- Closes the dry motor drum of a pool robot and carries its pump motor; watertight at 2 m.
- Datum: the drum's axis, with z = 0 at its mouth; y forward.
- Drum: 127 mm outside; mouth 123.8 across for 3.9 mm, then 120; O-ring 118 × 3. Screw columns at radius 70.5, every 90° from 45°, tops at z −4.3.
- Pump motor, 56 across, on a brass carrier at y 13: flange 53 across, upper face at z 17.7, O-ring 30 × 2. An M30 neck rises through the lid, threaded from z 22.1, with a nut 46 across flats.
- Water duct: three feet at z 13.7, 42 from the pump's axis, at 90°, 210° and 330°.
- Cable gland M12 × 1.5 at (−46.5, 18), with a 16 mm washer.
- Hanging mass about 0.9 kg.
- 20,000 a year.

The lid is a bearing bracket as much as a cover, so it is moulded in PBT-GF30, which stays stiff and true in warm water.

A spigot 119.2 mm across and 8 mm long enters the drum. The 3 mm O-ring is squeezed between it and the mouth by 23%, radially, so the four screws only keep the lid on.

The carrier's flange lies higher than the mouth, so a turret rises from the plate. Its 4 mm top is clamped between flange and nut, which reaches the neck's thread just above. A pocket 1.55 mm deep squeezes the carrier's 2 mm O-ring by 22%.

The plate is 2.7 mm thick. As a plain disc at 2 m it would see 1.24 × 0.02 × 60² / 2.7² = 12 MPa; the turret and a raised rim stiffen it further. Three bosses carry the duct. The gland has a thickened pad, tapped after moulding, with 7.7 mm of thread.

The part in build123d (millimetres):

```python
"""Motor lid, drawn in its place in the robot: the brief's datum lies at (0, -76, 100.3)."""

from math import acos, atan2, cos, degrees, hypot, radians, sin, tan
from build123d import *

SUB = Mode.SUBTRACT
WALL = 2.5
DRAFT = 1
CORNER_R = 1.2
BOSS_R, PILOT_R, CLEAR_R = 4, 1.55, 2.15  # for 3.9 mm thread-forming screws
DRUM_Y = -76
DRUM_R = 64
DRUM_TOP = 100.3
COLUMN_R, COLUMN_Z, COLUMN_ANGLES = 70.5, 96, (45, 135, 225, 315)
MOTOR_LID_Z, LID_SPIGOT_R, LID_SPIGOT_L = 103, 59.6, 8
PUMP_Y, TURRET_R, TURRET_Z, CARRIER_Z = -63, 32, 122, 118
GLAND_AT = (-46.5, -58)
GLAND_Z = 108
CARRIER_THREAD = 30
DUCT_FOOT_R = 42
DUCT_FOOT_Z = 114
DUCT_ANGLES = (90, 210, 330)


def polar(r, angle, x=0, y=0):
    return x + r * cos(radians(angle)), y + r * sin(radians(angle))


def rod(start, end, r, draft=0):
    """A round pin of radius r at its start, which narrows by the draft."""
    way = Vector(end) - Vector(start)
    plane = Plane(start, z_dir=way)
    if draft:
        return Solid.make_cone(r, r - way.length * tan(radians(draft)), way.length, plane)
    return Solid.make_cylinder(r, way.length, plane)


def boss(x, y, tip, root, r=BOSS_R):
    return rod((x, y, tip), (x, y, root), r, -0.6)


def pilot(mouth, end, r=PILOT_R):
    """A screw's cored hole, with its lead-in and draft."""
    way = Vector(end) - Vector(mouth)
    side = half_section((0, 0), (r + 0.4, 0), (r, 0.4), (r - way.length * tan(radians(0.8)), way.length), (0, way.length))
    return Solid.revolve(side, 360, Axis.Z).moved(Plane(mouth, z_dir=way).location)


def polygon(points, plane=Plane.XY):
    return Face(Wire.make_polygon([plane.from_local_coords(p) for p in points]))


def half_section(*points):
    return polygon(points, Plane.XZ)


def tangents(circles):
    """The outward normal of the straight that leaves each circle, going round anticlockwise."""
    return [degrees(atan2(b[1] - a[1], b[0] - a[0]) - acos((a[2] - b[2]) / hypot(b[0] - a[0], b[1] - a[1])))
            for a, b in zip(circles, circles[1:] + circles[:1])]


def wrap(circles, grow=0, plane=Plane.XY):
    """The outline of arcs and straights round circles (u, v, r); a negative radius is an inside corner."""
    normals, edges = tangents(circles), []
    spot = lambda c, angle: plane.from_local_coords(polar(c[2] + grow, angle, *c[:2]))
    for k, c in enumerate(circles):
        come, leave = normals[k - 1], normals[k]
        turn = (leave - come) % 360 - 360 * (c[2] < 0)
        edges.append(Edge.make_three_point_arc(spot(c, come), spot(c, come + turn / 2), spot(c, leave)))
        edges.append(Edge.make_line(spot(c, leave), spot(circles[(k + 1) % len(circles)], leave)))
    return Wire(edges)


def tapered(circles, start, end, grow=0, draft=DRAFT, plane=Plane.XY):
    """A wrapped outline drawn from one height to another, narrowing by the draft."""
    less = abs(end - start) * tan(radians(draft))
    return Solid.make_loft([wrap(circles, grow, plane.offset(start)), wrap(circles, grow - less, plane.offset(end))], True)


def blend(builder, r):
    """Rounds the edges in which the last feature meets the rest of the piece."""
    fillet(builder.edges(Select.NEW), r)


def eased(body, r, end=-1, axis=Axis.Z):
    """The body with the rim of one end rounded: its last (-1) or first (0) along the axis."""
    return body.fillet(r, body.faces().sort_by(axis)[end].edges())


COLUMNS = [polar(COLUMN_R, a, 0, DRUM_Y) for a in COLUMN_ANGLES]
DUCT_FEET = [polar(DUCT_FOOT_R, a, 0, PUMP_Y) for a in DUCT_ANGLES]


def foot_plane(angle):
    return Plane((0, DRUM_Y, 0), x_dir=(*polar(1, angle), 0))


rim, centre, pump = DRUM_R + WALL, (0, DRUM_Y), (0, PUMP_Y)
with BuildPart() as lid:
    r, end = LID_SPIGOT_R, DRUM_TOP - LID_SPIGOT_L
    side = half_section((0, DRUM_TOP), (r - 2.4, DRUM_TOP), (r - 2.3, end), (r - 0.9, end), (r - 0.05, end + 2), (r + 0.02, DRUM_TOP),
                        (DRUM_R + 0.3, DRUM_TOP), (DRUM_R + 0.4, COLUMN_Z), (rim, COLUMN_Z), (rim - 0.15, MOTOR_LID_Z + 3),
                        (rim - 1.9, MOTOR_LID_Z + 3), (rim - 2, MOTOR_LID_Z), (0, MOTOR_LID_Z))
    corner = lambda *at: side.vertices().sort_by_distance((at[0], 0, at[1]))[0]
    side = side.fillet_2d(CORNER_R, [corner(r - 2.4, DRUM_TOP), corner(rim - 2, MOTOR_LID_Z)])
    side = side.fillet_2d(0.5, [corner(r, DRUM_TOP), corner(DRUM_R, DRUM_TOP)])
    add(Solid.revolve(side, 360, Axis.Z).moved(Pos(*centre)))
    # turret for the pump motor, the gland's pad with its M12 x 1.5 thread, and the duct's bosses
    add([eased(rod((*pump, MOTOR_LID_Z - 1), (*pump, TURRET_Z), TURRET_R, DRAFT), CORNER_R + WALL), boss(*GLAND_AT, GLAND_Z, MOTOR_LID_Z - 1, 9.2),
         *(boss(x, y, DUCT_FOOT_Z, MOTOR_LID_Z - 1) for x, y in DUCT_FEET)])
    blend(lid, CORNER_R)
    add([tapered([(DRUM_R - 4, 0, 0.8), (DRUM_R + 1, 0, 0.8)], MOTOR_LID_Z, MOTOR_LID_Z + 2.5, 0, 0, foot_plane(a)) for a in range(15, 360, 30)])
    for angle in COLUMN_ANGLES:
        ear = tapered([(COLUMN_R, 0, 4.8), (DRUM_R - 4, 0, 9)], COLUMN_Z, COLUMN_Z + 3, 0, 0, foot_plane(angle))
        add(ear - rod((*centre, 90), (*centre, 110), DRUM_R + 1))
    room = half_section((0, DRUM_TOP), (TURRET_R - 3, DRUM_TOP), (TURRET_R - 3.3, CARRIER_Z), (17.6, CARRIER_Z), (17.6, CARRIER_Z + 1.55),
                        (CARRIER_THREAD / 2 + 0.15, CARRIER_Z + 1.55), (CARRIER_THREAD / 2 + 0.15, TURRET_Z), (0, TURRET_Z))
    room = room.fillet_2d(CORNER_R, room.vertices().sort_by_distance((TURRET_R, 0, CARRIER_Z))[:1])
    add(Solid.revolve(room, 360, Axis.Z).moved(Pos(*pump)), mode=SUB)
    fillet(lid.edges(Select.LAST).group_by(Axis.Z)[0], CORNER_R + WALL)
    holes = [pilot((x, y, DUCT_FOOT_Z), (x, y, MOTOR_LID_Z - 0.5)) for x, y in DUCT_FEET]
    holes += [rod((x, y, 90), (x, y, 110), CLEAR_R) for x, y in COLUMNS] + [rod((*GLAND_AT, DRUM_TOP), (*GLAND_AT, GLAND_Z), 6)]
    add(holes, mode=SUB)

result = lid.part
```
